- A simulator cockpit is lowered onto its pivot with the front cross pipe hidden from view. This part catches the pipe, guides it into place and carries its two lower saddles.
- Datum: the pivot's axis, on top of its steel flange. The flange is 90 mm across, with M6 threads 35 mm either side of the axis, along the pipe.
- The pipe is 50 mm outside. Its axis lies 29 mm above the face that carries the saddles, which are 44 mm across the pipe and 24 mm along it. Round each bolt a steel sleeve, 10 mm outside, runs through pipe and saddles, stands on the same face and takes the bolt's preload.
- Other saddles on the pipe start 68 mm from the pivot's axis. A sloping board leaves 19 mm free above the pipe's axis.
- A rider who stands on the frame's side tilts the joint with 190 N m.
- Dry room. One a year.

Two jobs meet here: a flat floor for the saddles and a guide for the pipe. One folded channel of 3 mm galvanised steel does both. It is 120 mm long along the pipe and 64 mm wide.

The floor has two 6.6 mm holes for the flange's bolts. With the bolts 70 mm apart, the 190 N m pulls one of them with about 2.7 kN, and the floor is simply clamped between the bolts' sleeves and the flange.

An ear stands up at each end, 45 mm high, which is 13 mm above the pipe's axis and clear of the board. Each has a U-shaped seat 50.6 mm wide, open at the top, so the pipe drops in with 0.6 mm of play and then lies over the row of bolts. Along its length it can still stand up to 8 mm off either way, until the next saddles meet the ears, so it is slid until its holes are over the flange's threads.

The flange's two bolts pass through the pipe, so they can't hold the cradle while the pipe comes down. The pipe would push a loose cradle aside, and the bolts have only 0.3 mm of play round them in the floor's holes. So two M4 x 10 cap screws hold the floor to the flange first, through 4.5 mm holes 25 mm either side of the pivot's axis across the pipe. Their heads are 4 mm high, and the pipe stays 16 mm above the floor there. While they are tightened, the M6 bolts, turned in a few threads by hand, line the cradle up; then these come out again. The flange's designer is asked for two matching M4 threads through its 8 mm, of which the screws use 7 mm.

Below each seat a slot 24 mm wide runs on through the bend into the floor. Without it the seat's lower edge would lie right beside the bend and be pulled out of shape in folding.

The model, in CadQuery:

```python
"""Pivot cradle. Carries the front tube's saddles; its ears guide the tube onto them."""

import cadquery as cq

SIDES = (-1, 1)  # right, left
CLEAR = {3: 3.4, 4: 4.5, 5: 5.5, 6: 6.6, 8: 9}
HUB_D = 58
HUB_R = HUB_D / 2
PIVOT_BOLT = 35
CRADLE_SCREW = 25  # M4, across the pipe: holds the cradle while the pipe comes down
CRADLE_T, CRADLE_R, CRADLE_L, CRADLE_W, CRADLE_H, CRADLE_SEAT_D, CRADLE_RELIEF = 3, 3, 64, 120, 45, 50.6, (24, 10)


def channel(inner, t, radius, tip, length):
    """A folded U along x, with the outside of its web at z = 0 and its cheeks' ends at z = tip."""
    outside = (
        cq.Workplane("XY")
        .box(length, 2 * (inner + t), tip, centered=(True, True, False))
        .edges("|X and <Z")
        .fillet(radius + t)
    )
    inside = (
        cq.Workplane("XY", origin=(0, 0, t))
        .box(length, 2 * inner, tip, centered=(True, True, False))
        .edges("|X and <Z")
        .fillet(radius)
    )
    return outside.cut(inside)


half, axis, (wide, deep) = CRADLE_W / 2, CRADLE_T + HUB_R, CRADLE_RELIEF
seat_r = CRADLE_SEAT_D / 2

seat = (
    cq.Workplane("XZ")
    .moveTo(-seat_r, CRADLE_H)
    .lineTo(-seat_r, axis)
    .threePointArc((0, axis - seat_r), (seat_r, axis))
    .lineTo(seat_r, CRADLE_H)
    .close()
    .extrude(half, both=True)
)
reliefs = (
    cq.Workplane("XY")
    .pushPoints([(0, s * (half - deep / 2)) for s in SIDES])
    .rect(wide, deep)
    .extrude(axis)
)

result = (
    channel(half - CRADLE_T, CRADLE_T, CRADLE_R, CRADLE_H, CRADLE_L)
    .cut(seat)
    .cut(reliefs)
    .faces("<Z")
    .workplane(origin=(0, 0, 0))
    .pushPoints([(0, s * PIVOT_BOLT) for s in SIDES])
    .hole(CLEAR[6])
    .pushPoints([(s * CRADLE_SCREW, 0) for s in SIDES])
    .hole(CLEAR[4])
)
```
